An armature core of loose steel sheets has to be held tight on its shaft, and the winding's overhang behind it needs a bed. One part does both. All positions count from the core's rear face.

- The core's 42.03 mm shaft seat runs on for 1 mm, because the stack's length varies. A seat follows, turned to 40.03 mm and then knurled, up to 28 mm, where the commutator begins.
- The part must press on the sheets, never on the shaft's step.
- The slots start 33.5 mm from the axis; stay inside them.
- The coils overhang by 27 mm and rest at a radius of 30 mm, on 1 mm of insulating tape.
- It turns at 2,000 rpm, with the winding at up to 170 °C.
- Yearly need: 3,000.

The trap here is the shaft's step, which sticks out of the core by about 1 mm. If the ring met it first, the sheets would stay loose. So the 40 mm bore opens in a 2.5 mm chamfer, 45 mm wide at the face, which swallows the step. The ring then bears on the sheets between 45 and 57 mm diameter, about 960 mm².

An outside of 58 mm, plus the tape, gives the coils their 30 mm radius. The length of 28 mm carries the whole overhang and ends where the commutator begins. The seat is 0.03 mm over the bore before it is knurled, and the knurl's raised crests add to that; this press fit keeps the stack shut. Every face is round, so the ring is turned from free-cutting steel tube. The rear rim has a 1 mm chamfer, and the other edges are broken by 0.5 mm.

The part in build123d (millimetres):

```python
"""Rear end ring."""

from build123d import *

LEAD_IN = 0.5
COIL_OUT = 5
COIL_ARM = 17
COIL_NOSE = 5
COIL_END = COIL_OUT + COIL_ARM + COIL_NOSE
REAR_RING_SEAT = 40
END_RING_D = 58
END_RING_LENGTH = COIL_END + 1
REAR_RING_MOUTH = 2.5


def profile(points, rounds=()):
    """A half section through the axis, from (radius, z) points; rounds: (point, radius)."""
    with BuildSketch(Plane.XZ) as sketch:
        Polygon(*points, align=None)
        for point, radius in rounds:
            fillet(sketch.vertices().sort_by_distance(point)[0], radius)
    return sketch.sketch


seat = REAR_RING_SEAT
mouth = REAR_RING_MOUTH

bore, rim = seat / 2, END_RING_D / 2
with BuildPart() as ring:
    revolve(profile([(bore + mouth, 0), (rim - LEAD_IN, 0), (rim, LEAD_IN), (rim, END_RING_LENGTH - 1), (rim - 1, END_RING_LENGTH),
                     (bore + LEAD_IN, END_RING_LENGTH), (bore, END_RING_LENGTH - LEAD_IN), (bore, mouth)]))

result = ring.part
```
